Four signal cables, each 6 mm thick, run the length of a vehicle's frame and need something to lie in at six places. They follow the inner face of an upright steel side plate, 25 mm from it, one above the other at 14, 26, 38 and 50 mm below a horizontal rail. Only the one at 38 mm lies closer, 18 mm from the plate, and at the two middle places a fifth cable of 6 mm runs beside it, 25 mm from the plate. The rail lies on top of the side plate and reaches 55 mm inwards; stay under it.

On their way the cables pass notches in cross walls, whose floor is 63 mm below the rail, and they shouldn't rub on that edge. Electricians lay them in sideways, with the plugs already on and the rail in place. The load is only the cables' weight, shaken hard on rough ground, in a bay that gets wet and dirty. Six go in each vehicle, 72 a year.

An open-topped hook does this with no loose part but a cable tie. I cut it from 10 mm S355 plate by laser and weld its back to the side plate.

The pocket is 21 mm wide and 44 mm deep, so the four cables fit in one column with room beside it for the fifth. Its floor lies 55 mm below the rail, 8 mm higher than the notches' floor, which keeps the cables off that edge. The front upright ends 11 mm under the rail: a 6 mm cable slips in through that gap, while the stack can't jump out together. The top cable could still bounce out alone by the same way, so a cable tie at each hook lashes them all to the front upright.

The hook stands 47 mm out from the plate, inside the rail's 55 mm. Below the pocket the outline slopes back to the side plate, so the weld is 114 mm long and the front upright is braced from beneath. Left square from the laser, the pocket's edges would chafe the shaken cables, so I round them to 1 mm on both faces before painting, and the front upright's edges too, where the tie bears. The pocket's lower corners have a radius of 3 mm, so that the rounding tool can follow the edge through them. It is painted with the frame.

The part in CadQuery (millimetres):

```python
"""Cable hook.

x counts from the vehicle's middle: the side plate's inner face is at -345.
y, called z below, is the height above the ground: the rail's underside is at 1368.
"""

import cadquery as cq

FRAME_IN = 345
CABLE_NOTCH = (298, 1305)
HOOK_T = 10
POCKET_R, EDGE_R = 3, 1  # the pocket's lower corners; the edges that cables and tie touch

x, z = -CABLE_NOTCH[0], CABLE_NOTCH[1] + 8
part = (
    cq.Workplane("XY")
    .polyline([
        (-FRAME_IN, z - 70),
        (x, z - 14),
        (x, z + 44),
        (x - 12, z + 44),
        (x - 12, z),
        (-FRAME_IN + 14, z),
        (-FRAME_IN + 14, z + 44),
        (-FRAME_IN, z + 44),
    ])
    .close()
    .extrude(HOOK_T)
    .edges("|Z")
    .edges(cq.selectors.BoxSelector((-FRAME_IN, z - 1, 0), (x, z + 1, HOOK_T)))
    .fillet(POCKET_R)
)
# Round the pocket and the front upright, on both faces of the plate
part = (
    part.faces("|Z")
    .edges(cq.selectors.BoxSelector((13 - FRAME_IN, z - 1, -1), (x + 1, z + 45, HOOK_T + 1)))
    .fillet(EDGE_R)
)

result = part
```
